Inside the ABS water tank of a toy fire engine, a piece is needed under the hand pump to draw water from the tank's rear corner, hold the inlet valve's seat and lead each 0.2 ml stroke on to the outlet; 100,000 are made a year. With x forward and y left of the turntable's axis and z up from the tank's underside, the tank's roof is at z = 9, its floor at 1.5, its rear wall at x = -28.5 and its side wall at y = -26.5; the pump opens through the roof at (-6.3, -21), a 1.5 mm outlet hole lies at (14, -21), and two 2.15 mm locating pegs, 2.4 mm long, hang at (-1.5, -17.4) and (10.5, -17.4). The valve is a 2.5 mm steel ball that rests with its centre at z = 7.6, is pressed down by a spring from the roof and lifts 0.8 mm, and the tank may lie flat or stand on its rear end.

One ABS moulding does all three jobs, and it can be cemented to a tank of the same plastic.

A plate 2.4 mm thick lies against the roof. Its upper face has a groove 1.6 mm wide and 1.1 mm deep from the pump to the outlet. The roof closes the groove, so no long hole has to be cored, and its 1.8 mm² matches the outlet hole.

Under the pump a boss holds the seat: a 45 degree cone above a 1.5 mm hole. The ball touches it on a circle 1.8 mm across. The bore above is 3.5 mm wide, so water passes round the lifted ball.

From the boss a pipe runs back to x = -25.5, 3 mm short of the rear wall and close to the floor. That corner is low whether the tank lies or stands. A slide forms the pipe's 1.9 mm bore.

Two 2.2 mm holes over the pegs set the plate square before the cement takes.

The part in CadQuery (millimetres):

```python
"""Valve plate."""

import cadquery as cq

WALL = 1.5
DRAFT = 1
PEG_HOLE = 2.2
TANK_HIGH = 10.5
PUMP_AT = (-6.3, -21)
OUTLET_AT = (14, -21)
INLET_SEAT = 5.85
VALVE_PEGS = [(-1.5, -17.4), (10.5, -17.4)]
DIP_X, DIP_Z, DIP_D, DIP_BORE = -25.5, 3.6, 3.8, 1.9  # the pump draws from the corner that is low whether the tank lies or stands

(x0, y), (x1, _), top = PUMP_AT, OUTLET_AT, TANK_HIGH - WALL

# plate
part = (
    cq.Workplane("XY", origin=(0, 0, top - 2.4))
    .moveTo(x0 - 4.5, y - 3.6)
    .rect(x1 - x0 + 7.8, 9.4, centered=False)
    .extrude(2.4)
    .edges("|Z")
    .fillet(2.5)
)

# inlet boss, dip tube and the web between them, drafted downward from the plate
under = cq.Plane(origin=(x0, y, top - 2.4), xDir=(1, 0, 0), normal=(0, 0, -1))
boss = cq.Workplane(under).circle(5.6 / 2).extrude(top - 2.4 - (DIP_Z - DIP_D / 2 + 0.1), taper=DRAFT)
tube = cq.Workplane("YZ", origin=(DIP_X, y, DIP_Z)).circle(DIP_D / 2).extrude(x0 - DIP_X)
web = cq.Workplane(under).center(-4.5 / 2, 0).rect(4.5, DIP_D + 0.2).extrude(top - 2.4 - DIP_Z, taper=DRAFT)
part = part.union(boss).union(tube).union(web)

# dip tube bore
bore = cq.Workplane("YZ", origin=(DIP_X, y, DIP_Z)).circle(DIP_BORE / 2).extrude(x0 - DIP_X, taper=0.55)
part = part.cut(bore)

# channel from the inlet to the outlet
channel = (
    cq.Workplane("XY", origin=(0, 0, top - 1.1))
    .moveTo(x0, y - 0.8)
    .rect(x1 + 0.8 - x0, 1.6, centered=False)
    .extrude(1.1)
)
part = part.cut(channel)

# inlet well and valve seat
inlet = (
    cq.Workplane("XZ", origin=(x0, y, 0))
    .polyline([
        (0, DIP_Z - 0.85),
        (0.75, DIP_Z - 0.85),
        (0.75, INLET_SEAT + 0.75),
        (1.75, INLET_SEAT + 1.75),
        (1.8, top),
        (0, top),
    ])
    .close()
    .revolve(360, (0, 0, 0), (0, 1, 0))
)
part = part.cut(inlet)

# valve peg holes
pegs = cq.Workplane("XY", origin=(0, 0, top - 2.4)).pushPoints(VALVE_PEGS).circle(PEG_HOLE / 2).extrude(2.4)
result = part.cut(pegs)
```
